A small sleeve board stands loose on top of an ironing board, on two parallel runners. Design the runner: two per stand, 200,000 a year.

Two folding struts connect to it, 133 mm apart. Each ends in a straight 4 mm wire, 4.14 mm when coated, which passes crosswise through the runner and must turn in it. The wire is held by a push-on toothed washer, 11.5 mm across, which has to sit inside the runner and be brought in from its end.

Taking the heel-side strut as x = 0, the sleeve panel above reaches from x -134 to its narrow tip at x 221. A press of 30 N on that tip must not tip the stand. The wide end may be steadied by hand.

The runner lies on padded cotton, so it must not cut, mark or rust. Moulded caps will close its ends.

The washer has to go inside, so the runner is a tube. Steel tube of 16 x 0.5 mm has a 15 mm bore, enough for the 11.5 mm washer to travel in from the end. The thin wall is enough: resting only on its end caps, one tube sees about 22 MPa with 30 N at its middle.

It is 270 mm long and reaches from x -36 to x 234. The nose end therefore lies 13 mm beyond the panel's tip, and a press there falls inside the runners. The wide end of the panel overhangs by about 100 mm, which the brief allows.

Two 4.5 mm holes, 133 mm apart, go straight through both walls, so each wire is carried at two points and can't wobble. After powder coating the holes close to about 4.36 mm, which leaves 0.2 mm for the coated wire to turn. The tube is sawn, drilled in a jig and coated white against rust.

The part in FreeCAD (millimetres):

```python
"""Base tube, the runner. x = 0 is its middle, so the heel-side strut's hole lies at x -99.

BASE_X and STRUT_X count from the pivot of the ironing board's legs; only their differences matter here.
"""

import FreeCAD as App
import Part
from FreeCAD import Vector

BASE_WALL = 0.5
BASE_X = -81
BASE_D = 16
BASE_L = 270
STRUT_X = (-180, -47)
STRUT_HOLE = 4.5

start = Vector(-BASE_L / 2, 0, 0)
along = Vector(1, 0, 0)
outer = Part.makeCylinder(BASE_D / 2, BASE_L, start, along)
bore = Part.makeCylinder(BASE_D / 2 - BASE_WALL, BASE_L, start, along)
tube = outer.cut(bore)

strut_holes = [
    Part.makeCylinder(STRUT_HOLE / 2, 2 * BASE_D, Vector(x - BASE_X, BASE_D, 0), Vector(0, -1, 0))
    for x in STRUT_X
]

result = tube.cut(strut_holes)
Part.show(result)
```
